This is the front left corner post of a welded cabinet frame, 1,723 mm tall, and it also holds one bar of a safety light curtain. Heights are from its lower end. Front rails meet its inner face at 0 to 50, 618 to 698 and 1,683 to 1,723; side rails meet its rear face at 0 to 50, 618 to 698 and 1,643 to 1,723. The rails leave a corner 50 x 50 mm. Side panels fix to the outer face with M6 screws on its centre line at 121, 508, 828, 1,193 and 1,603. The curtain's brackets fix to the rear face with M5 screws at 939, 969, 1,393 and 1,423, 11 mm inward of the centre line. It carries up to 2,000 N downward, indoors. We need 25 a year.

The post has to be welded to six rails and take screws on two faces, so I use square box tube in S235, 50 x 50 with a 3 mm wall, sawn to 1,723. It fills the corner the rails leave and gives both screw faces without any brackets.

Strength is no issue. The section is about 550 mm², or 524 beside a 9 mm hole, so 2,000 N makes under 4 MPa. The wall is there for welding, and at 3 mm it is too thin to tap well. The screws therefore go into blind rivet nuts: five 9 mm holes on the outer face for M6 and four 7 mm holes on the rear face for M5. They are drilled after the frame is welded, from templates, so that weld shrinkage doesn't move the panels or the curtain. The rear face also has a 5.5 mm hole at mid-height.

CAD program (build123d, mm):

```python
"""Curtain upright, with x to the right, y to the rear and z up. The origin is in the middle of the tube, 861.5 above its lower end."""

from build123d import *

RIGHT = (1, 0, 0)
FRONT = (0, -1, 0)
REAR = (0, 1, 0)
DOWN = (0, 0, -1)
UP = (0, 0, 1)
BOTH = (-1, 1)
RIVET_NUT = {5: 7, 6: 9}


def facing(way, points):
    """Places at these points, with their z along way: the side that a screw comes from."""
    return [Location(Plane(p, x_dir=REAR if way[0] else RIGHT, z_dir=way)) for p in points]


def on(origin, places):
    return [origin * p for p in places]


def within(origin, places):
    return on(origin.inverse(), places)


def pair(x, y, centre=(0, 0)):
    return [(centre[0] + s * x, centre[1] + s * y) for s in BOTH]


def four(x, y, centre=(0, 0)):
    return [(centre[0] + s * x, centre[1] + t * y) for s in BOTH for t in BOTH]


def level(points, z, way=UP):
    return facing(way, [(x, y, z) for x, y in points])


FRAME_X, FRAME_Y, FRAME_LOW, FRAME_TOP = 622, 520, 112, 1835
TUBE, TUBE_WALL, TUBE_R, DEEP_TUBE, FLAT_TUBE, TUBE_VENT = 50, 3, 4, 80, 40, 5.5
IN_X, IN_Y = FRAME_X - TUBE, FRAME_Y - TUBE
MID_X, MID_Y = FRAME_X - TUBE / 2, FRAME_Y - TUBE / 2
WAIST_Z = 770
BASE_Z, TOP_Z = FRAME_LOW + TUBE / 2, FRAME_TOP - FLAT_TUBE / 2
FLOOR_Z = FRAME_LOW + TUBE
WAIST_TOP = WAIST_Z + DEEP_TUBE / 2
CEILING = FRAME_TOP - FLAT_TUBE
BEARER_Y = (-152, 248)
BEAM_Y = (-140, 185)
UPPER_MULLION_X = 153
FOOT_X = 541
FOOT_STUD = 24
SKIN, DOOR_SKIN = 1.5, 2
SIDE_X = FRAME_X + SKIN
POST_SCREW_X = 540
POST_TAB_Z = (BASE_Z - 7, WAIST_Z, TOP_Z)
PANEL_ROW_Y, LOWER_ROW_Z, UPPER_ROW_Z = 240, (746,), (793, 1800)
LOWER_EDGE_Z, UPPER_EDGE_Z = (233, 620), (940, 1305, 1715)
REAR_SCREW_X = (-440, -150, 150, 440)
CURTAIN = 36
CURTAIN_OFFSET = 33
CURTAIN_BRACKET_T = 4
CURTAIN_BRACKET_Z = (1066, 1520)
CURTAIN_FIX_Z = 15
GUARD_BAR = 16
GUARD_BAR_T = 10
GUARD_BAR_Z = CEILING - SKIN - GUARD_BAR / 2
LAMP_AT = (-128, BEAM_Y[0])
LAMP_SCREW_X = 102
JUNCTION_X, JUNCTION_SCREW_X, GUARD_SWITCH_X, GUARD_SCREW_X = -85, 74, 150, 118
DECK_T = 20
DECK_Z = WAIST_TOP + DECK_T
PLATE_X = -245
PLATE_T = 3
UPRIGHT_Z = (FRAME_LOW + FRAME_TOP) / 2
CURTAIN_UPRIGHT = Pos(-MID_X, -MID_Y, UPRIGHT_Z)
CURTAIN_X = (CURTAIN / 2 + 1 - IN_X, UPPER_MULLION_X - CURTAIN_OFFSET)
GUARD = facing(FRONT, [(UPPER_MULLION_X, -FRAME_Y, GUARD_BAR_Z)])[0]
PANEL = facing(FRONT, [(PLATE_X, BEARER_Y[0] - TUBE / 2 - PLATE_T, FLOOR_Z + DOOR_SKIN)])[0]


def side_screws(points):
    return [p for s in BOTH for p in facing((s, 0, 0), [(s * SIDE_X, y, z) for y, z in points])]


LOWER_SIDE_SCREWS, UPPER_SIDE_SCREWS = (side_screws([(s * y, z) for y, heights in ((PANEL_ROW_Y, rows), (MID_Y, edges)) for z in heights for s in BOTH])
                                        for rows, edges in ((LOWER_ROW_Z, LOWER_EDGE_Z), (UPPER_ROW_Z, UPPER_EDGE_Z)))
POST_SCREWS = [p for s in BOTH for p in facing((0, s, 0), [(t * POST_SCREW_X, s * (FRAME_Y + SKIN), z) for t in BOTH for z in POST_TAB_Z])]
REAR_LOWER_SCREWS, REAR_UPPER_SCREWS = (facing(REAR, [(x, FRAME_Y + SKIN, z) for z in rows for x in REAR_SCREW_X]) for rows in ((BASE_Z, LOWER_ROW_Z[0]), (UPPER_ROW_Z[0], TOP_Z)))
ROOF_SCREWS = level([*four(MID_X, 300), *four(300, MID_Y)], FRAME_TOP + SKIN)
HEADER_SCREWS = level([(x, -MID_Y) for x in (-480, -230, 20)], CEILING - SKIN, DOWN)
DECK_SCREWS = level([*[(s * 500, y) for y in (*BEARER_Y, MID_Y) for s in BOTH], (-500, -MID_Y), (40, -MID_Y)], DECK_Z - 7)
CURTAIN_FIX_SCREWS = facing(REAR, [(x, CURTAIN_BRACKET_T - IN_Y, z + s * CURTAIN_FIX_Z) for x in (CURTAIN_X[0] - CURTAIN_OFFSET, UPPER_MULLION_X) for z in CURTAIN_BRACKET_Z for s in BOTH])
GUARD_SCREWS = on(GUARD, level(pair(12, 0), GUARD_BAR_T))
CEILING_SCREWS = level([*pair(LAMP_SCREW_X, 0, LAMP_AT), *pair(JUNCTION_SCREW_X, 0, (JUNCTION_X, MID_Y)), *pair(GUARD_SCREW_X, 0, (GUARD_SWITCH_X, MID_Y))], CEILING - 4, DOWN)
PANEL_TOP_SCREWS = on(PANEL, level(pair(260, 0, (0, WAIST_Z - FLOOR_Z - DOOR_SKIN)), 0))
FRAME_NUTS = [(LOWER_SIDE_SCREWS + UPPER_SIDE_SCREWS + POST_SCREWS + REAR_LOWER_SCREWS + REAR_UPPER_SCREWS + ROOF_SCREWS + HEADER_SCREWS, 6, SKIN),
              (DECK_SCREWS, 6, DECK_T - 7), (CURTAIN_FIX_SCREWS, 5, CURTAIN_BRACKET_T), (GUARD_SCREWS, 5, GUARD_BAR_T), (CEILING_SCREWS, 5, 4), (PANEL_TOP_SCREWS, 5, PLATE_T)]


def drill(places, d, depth, start=0, mode=Mode.SUBTRACT):
    """Holes from start to depth under the places."""
    with Locations(*[p * Pos(0, 0, -(start + depth) / 2) for p in places]):
        Cylinder(d / 2, depth - start, mode=mode)


size = (TUBE, TUBE, FRAME_TOP - FRAME_LOW)
place = CURTAIN_UPRIGHT
wall = TUBE_WALL
radius = TUBE_R
studs = False

axis = size.index(max(size))
plane = (Plane.YZ, Plane.ZX, Plane.XY)[axis]
width, height = size[(axis + 1) % 3], size[(axis + 2) % 3]
with BuildPart() as piece:
    with BuildSketch(plane):
        RectangleRounded(width, height, radius)
        RectangleRounded(width - 2 * wall, height - 2 * wall, max(radius - wall, 1), mode=Mode.SUBTRACT)
    extrude(amount=size[axis] / 2, both=True)
    for screws, m, grip in FRAME_NUTS:
        meeting = [p for p in within(place, screws) if all(abs(v) < s / 2 for v, s in zip((p * Pos(0, 0, -grip - 1)).position, size))]
        if meeting:
            drill(meeting, RIVET_NUT[m], grip + wall + 1, grip)
    if studs:
        drill(level(pair(FOOT_X, 0), -height / 2, DOWN), FOOT_STUD + 1, wall + 1)
    drill(facing(REAR, [(0, size[1] / 2, 0)]) if axis == 2 else level([(0, 0)], size[2] / 2), TUBE_VENT, wall + 1)

result = piece.part
```
